Design the outer half of a trolley's gear case. It carries the wheel's main bearing and keeps grease in. Distances run outboard from its joint face, on the axle.

- Gear: 91.4 mm diameter, from 1 to 17.
- Wheel bearing 20 x 42 x 12, from 18 to 30, fitted from inside.
- Shaft seal 25 x 40 x 7, from 30.5 to 37.5, fitted from outside. A turning flange begins at 38.5.
- Pinion axis 48.06 mm to the rear: pinion 7.5 mm in diameter, tip bearing 4 x 16 x 5 from 18 to 23. The shaft ends flush with it.
- Gear plate: radius 63, eight M4 threads on radius 56.5 from 22.5° in steps of 45°, 4 mm dowels at 90° and 225°. Angles run from the pinion's side, anticlockwise seen from outboard. A card gasket 0.5 mm thick lies between plate and cover.
- The rim turns round the case with an inner radius of 84.5.
- Wheel load 700 N at 35; the axle's other bearing is centred 5 mm behind the joint. Tooth force up to 1.5 kN.

Quantity: 100 a year.

The wheel bearing takes 700 x 40 / 29 = 970 N from the wheel besides the tooth force, so its seat must be stiff and true to the pinion's. Both seats and the dowel holes are milled from the inside in one set-up, in 6061-T6.

The gear room has a radius of 48.5 mm and is 18 deep, which leaves 2.8 mm round the gear and 1 mm at its face. A smaller round room opens beside it for the pinion.

The 42 mm bearing seat ends at a 2 mm step with a 38 mm bore. If the seal's 40 mm bore ran through to the bearing, the step would be 1 mm high. The bearing's rounded corner takes 0.6 to 1 mm of that, so 0.4 mm at best would be left to hold the helical gear's thrust of 1.5 kN x tan 26° = 730 N. So the seal's bore stops 7 mm deep, and a lip 0.5 mm thick stays between seal and bearing. Even with all the thrust at its edge, 1 mm out, the lip sees 730 x 1 / (π x 40 x 0.5² / 6) = 140 MPa, half the yield strength of 6061-T6. The bearing, held from inside, backs the lip while the seal is pressed in. The tip bearing stops on a shoulder, with a relief 1 mm deep so that the shaft and inner ring run free.

Outside, the dome is only 3 mm thick over the gear. Six ribs, 4 mm wide and 6 high, tie it to the nose round the bearing. The nose ends at 37.5 mm, 1 mm short of the flange. The cover is anodised black.

The model, in CadQuery:

```python
"""Gear cover."""

import math
import cadquery as cq

MODULE = 0.8
HELIX = 26
PINION_TEETH, GEAR_TEETH = 6, 102
PITCH_R = MODULE / math.cos(math.radians(HELIX)) / 2  # pitch radius for each tooth
CENTRES = PITCH_R * (PINION_TEETH + GEAR_TEETH)
BEARINGS = {"608": (8, 22, 7), "6001": (12, 28, 8), "6002": (15, 32, 9), "6004": (20, 42, 12), "634": (4, 16, 5)}  # all sealed on both sides
CASE_R = 63
CASE_SCREW_R = 56.5
CUTTER_R = 5
CASE_SCREWS, DOWEL_ANGLES = [22.5 + 45 * k for k in range(8)], (90, 225)
LID_FLANGE, LID_DOME_R, LID_ROOM_R, LID_ROOM, LID_DOME, LID_RIB, LID_NOSE_R, LID_H, LID_BOSS_R, PINION_ROOM_R = 7, 52, 48.5, 18, 21, 27, 25, 37.5, 12.5, 9.5
SEAL = (25, 40, 7)
SHOULDER_D = 38  # bore of the lip between seal and wheel bearing, on which the bearing's outer ring stops
PRESS = 0.02
CLEAR = {3: 3.4, 4: 4.5, 5: 5.5, 6: 6.6}


def polar(r, angle):
    return r * math.cos(math.radians(angle)), r * math.sin(math.radians(angle))


def turned(points):
    """A solid of revolution about z from (diameter, z) corners."""
    return cq.Workplane("XZ").polyline([(d / 2, z) for d, z in points]).close().revolve(360, (0, 0, 0), (0, 1, 0))


EASE = 0.4  # lead-in of seats and spigots


def seat(d, depth):
    """What a bored seat with its lead-in takes away, from z = 0 down."""
    return turned([(0, 0), (d + 2 * EASE, 0), (d, -EASE), (d, -depth), (0, -depth)])


CASE_HOLES, DOWELS = [polar(CASE_SCREW_R, a) for a in CASE_SCREWS], [polar(CASE_SCREW_R, a) for a in DOWEL_ANGLES]
DOWEL_D = 4


def gear_room():
    wheel = cq.Workplane("XY").circle(LID_ROOM_R).extrude(LID_ROOM)
    return wheel.union(cq.Workplane("XY").center(CENTRES, 0).circle(PINION_ROOM_R).extrude(LID_ROOM))


def cover_dome():
    dome = cq.Workplane("XY").circle(LID_DOME_R).extrude(LID_DOME)
    dome = dome.union(cq.Workplane("XY").center(CENTRES, 0).circle(LID_BOSS_R).extrude(LID_DOME))
    return dome.edges("|Z").edges(">Y or <Y").fillet(CUTTER_R)


def cover_ribs():
    """Six ribs round the nose, and the cap over the pinion's bearing."""
    height = LID_RIB - LID_DOME
    star = cq.Workplane("XY").circle(LID_NOSE_R).extrude(height)
    for angle in (30, 90, 150):
        star = star.union(cq.Workplane("XY").slot2D(2 * (LID_DOME_R - 2), 4, angle).extrude(height))
    # the inside corners, where the ribs meet the nose
    star = (
        star.edges("|Z")
        .filter(lambda e: math.hypot(e.Center().x, e.Center().y) < LID_NOSE_R + 1 and abs(e.Center().y) > 1)
        .fillet(CUTTER_R)
    )
    cap = cq.Workplane("XY").center(CENTRES, 0).circle(LID_BOSS_R - 1).extrude(height)
    return star.union(cap)


TIP_SEAT, TIP_RELIEF = BEARINGS["634"][2], (11.5, 1)  # the outer ring stops on a shoulder; the inner ring and the shaft run over the relief

wheel_seat = seat(*BEARINGS["6004"][1:]).rotate((0, 0, 0), (1, 0, 0), 180).translate((0, 0, LID_ROOM))
tip_seat = seat(BEARINGS["634"][1], TIP_SEAT).rotate((0, 0, 0), (1, 0, 0), 180).translate((CENTRES, 0, LID_ROOM))
tip_relief = cq.Workplane("XY", origin=(CENTRES, 0, LID_ROOM)).circle(TIP_RELIEF[0] / 2).extrude(TIP_SEAT + TIP_RELIEF[1])

cover = (
    cq.Workplane("XY")
    .circle(CASE_R)
    .extrude(LID_FLANGE)
    .union(cover_dome())
    .union(cover_ribs().translate((0, 0, LID_DOME)))
    .union(cq.Workplane("XY").circle(LID_NOSE_R).extrude(LID_H))
    .cut(gear_room())
    .cut(wheel_seat)
    .cut(seat(SEAL[1], SEAL[2]).translate((0, 0, LID_H)))
    .cut(cq.Workplane("XY").circle(SHOULDER_D / 2).extrude(LID_H))
    .cut(tip_seat)
    .cut(tip_relief)
    .cut(cq.Workplane("XY").pushPoints(CASE_HOLES).circle(CLEAR[4] / 2).extrude(LID_H))
    .cut(cq.Workplane("XY").pushPoints(DOWELS).circle((DOWEL_D + PRESS) / 2).extrude(LID_H))
)

result = cover
```
